A drone's battery case needs a permanent lid that keeps the owner away from the lithium cell. One per aircraft, 100,000 a year.

Datum: centre of the tray's front edge, on its rim.

- Tray: ABS, walls 1.0 mm. Outline 28.3 mm wide to 61.6 mm back, then 31.2 mm wide to 65 mm, with outer corners cut by 1 mm.
- A groove 0.5 mm wide and 0.15 mm deep runs along the middle of the rim, interrupted at the terminals and the socket.
- Two terminals lie flush in the front rim at x = ±7.5 and are free to lift until the lid is on.
- The rear wall has a notch, 8.7 mm wide at the rim and 8.2 mm at the top of a USB socket 4.5 mm lower. The gap above the socket must be closed.
- The cell's top is 1.5 mm below the rim.
- The case slides front first into a bay whose roof is 1.2 mm above the rim.

Only 1.2 mm is free above the rim, so the lid is a flat plate 1.0 mm thick. It is moulded in ABS like the tray, because ultrasonic welding needs matching plastics and leaves no screws to undo.

The mould gives the underside a sharp ridge, 0.5 mm wide and 0.3 mm high. It melts first and fills the groove: a triangle 0.3 mm high has the same area as a rectangle 0.15 mm deep. A flat bead 0.15 mm high would fill the groove too, but it has no edge to melt and would not weld reliably. Nine short lips, 1 mm deep, drop inside the walls with 0.1 mm of play and locate the lid for the horn. They end 0.5 mm above the cell.

The plate covers the terminals' tops and traps them. A tab at the rear reaches down to 0.2 mm above the socket and fills the notch. The front upper edge is bevelled, 0.6 mm high, to find the bay.

The part in CadQuery (millimetres):

```python
"""Battery lid, in the aircraft's coordinates: x across, y to the rear, z up. The brief's datum is at (0, -3, 22.1)."""

import math
import cadquery as cq

RIB = 1.0
DRAFT = 0.8  # degrees
SHUT_OFF = 3  # degrees, on the edges of windows, where the mould's halves shut on each other
PLAY = 0.1  # a side, between moulded faces
FIT = 2 * PLAY
BELLY_Z = 12
TAIL_Y = 58.5
BAY_X = 14.4
BAY_TOP_Z = 23.3
CONTACT_X = 7.5
PACK_X, PACK_Y, PACK_Z, PACK_GRIP_X = BAY_X - 0.25, (-3, 62), (BELLY_Z + PLAY, BAY_TOP_Z - 0.2), 15.6
PACK_WALL = 1.0
PACK_RIM_Z = PACK_Z[1] - PACK_WALL
PACK_LEAD_IN = (1.2, 0.6)
WELD_W, WELD_RIDGE_H = 0.5, 0.3  # the lid is moulded with a sharp ridge, which melts and fills a groove half as deep in the tray's rim
CHARGER_SIZE, CHARGER_Z, USB_SIZE = (15, 10, 0.8), PACK_Z[0] + PACK_WALL + 1.2, (7.5, 5, 2.5)  # the charging board and its micro-USB B socket
TERMINAL_W = 6
SLOPE, SHUT_SLOPE = (math.tan(math.radians(angle)) for angle in (DRAFT, SHUT_OFF))


def both_sides(half):
    return [*half, *((-x, y) for x, y in reversed(half))]


def inset(points, by):
    """An anticlockwise polygon with each side moved inward."""
    moved = []
    for before, here, after in zip([points[-1], *points], points, [*points[1:], points[0]]):
        a, b = (cq.Vector(p[1] - q[1], q[0] - p[0]).normalized() for p, q in ((before, here), (here, after)))
        corner = cq.Vector(*here) + (a + b) * (by / (1 + a.dot(b)))
        moved.append((corner.x, corner.y))
    return moved


def across(profile, half, plane="YZ", origin=(0, 0, 0)):
    """A side profile, drawn out to both sides of its plane."""
    return cq.Workplane(plane, origin=origin).polyline(profile).close().extrude(half, both=True)


def pair(*points):
    return [(side * x, y) for x, y in points for side in (1, -1)]


def pack_plan():
    """The grip at its end is wider than the bay, and stops it."""
    (y0, y1), step = PACK_Y, TAIL_Y + 0.1
    return both_sides([(PACK_X - 1, y0), (PACK_X, y0 + 1), (PACK_X, step), (PACK_GRIP_X, step), (PACK_GRIP_X, y1 - 1), (PACK_GRIP_X - 1, y1)])


def weld_seam():
    """Along the middle of the tray's rim, short of the terminals and the socket: the ridge that the weld is made from."""
    x, (y0, y1) = PACK_X - PACK_WALL / 2, PACK_Y
    section = [(-WELD_W / 2, 0), (0, -WELD_RIDGE_H), (WELD_W / 2, 0)]
    runs = [((0, y0 + PACK_WALL / 2), "YZ", 2 * CONTACT_X - TERMINAL_W - 1)]
    runs += [(at, "XZ", y1 - y0 - 3) for at in pair((x, (y0 + y1) / 2))]
    runs += [(at, "YZ", x - USB_SIZE[0] / 2 - 2) for at in pair(((x + USB_SIZE[0] / 2) / 2, y1 - PACK_WALL / 2))]
    return [across(section, length / 2, plane, (*at, PACK_RIM_Z)) for at, plane, length in runs]


def make_battery_lid():
    lid = (
        cq.Workplane("XY", origin=(0, 0, PACK_RIM_Z))
        .polyline(pack_plan()).close()
        .workplane(offset=PACK_WALL)
        .polyline(inset(pack_plan(), 0.2)).close()
        .loft(ruled=True)
    )
    edge_z = PACK_Z[1] - PACK_LEAD_IN[1]
    lid = lid.cut(across([(PACK_Y[0], edge_z), (PACK_Y[0] + 3 * PACK_LEAD_IN[1], edge_z + 2 * PACK_LEAD_IN[1]), (PACK_Y[0], edge_z + 2 * PACK_LEAD_IN[1])], PACK_GRIP_X))

    # lips
    side_lips = (
        cq.Workplane("XY", origin=(0, sum(PACK_Y) / 2, PACK_RIM_Z))
        .rarray(2 * (PACK_X - PACK_WALL - PLAY) - RIB, 24, 2, 3)
        .rect(RIB, 8)
        .extrude(-1)
    )
    end_lips = (
        cq.Workplane("XY", origin=(0, 0, PACK_RIM_Z))
        .pushPoints([(0, PACK_Y[0] + PACK_WALL + PLAY + RIB / 2), *pair((CONTACT_X + 1, PACK_Y[1] - PACK_WALL - PLAY - RIB / 2))])
        .rect(5, RIB)
        .extrude(-1)
    )
    lid = lid.union(side_lips).union(end_lips)

    # closes the notch over the socket
    low_z, half = CHARGER_Z + CHARGER_SIZE[2] + USB_SIZE[2] + FIT, USB_SIZE[0] / 2 + USB_SIZE[2] * SHUT_SLOPE
    y0, y1, height = PACK_Y[1] - 1.2, PACK_Y[1] - 0.15, PACK_RIM_Z - low_z
    tab = (
        cq.Workplane("XY", origin=(0, (y0 + y1) / 2, low_z))
        .rect(2 * half, y1 - y0)
        .workplane(offset=height)
        .rect(2 * (half + height * SHUT_SLOPE), y1 - y0 + 2 * height * SLOPE)
        .loft(ruled=True)
    )
    lid = lid.union(tab)

    for ridge in weld_seam():  # as moulded: with the lid in place, the tip reaches 0.15 past the groove's floor, and melts
        lid = lid.union(ridge)
    return lid


result = make_battery_lid()
```
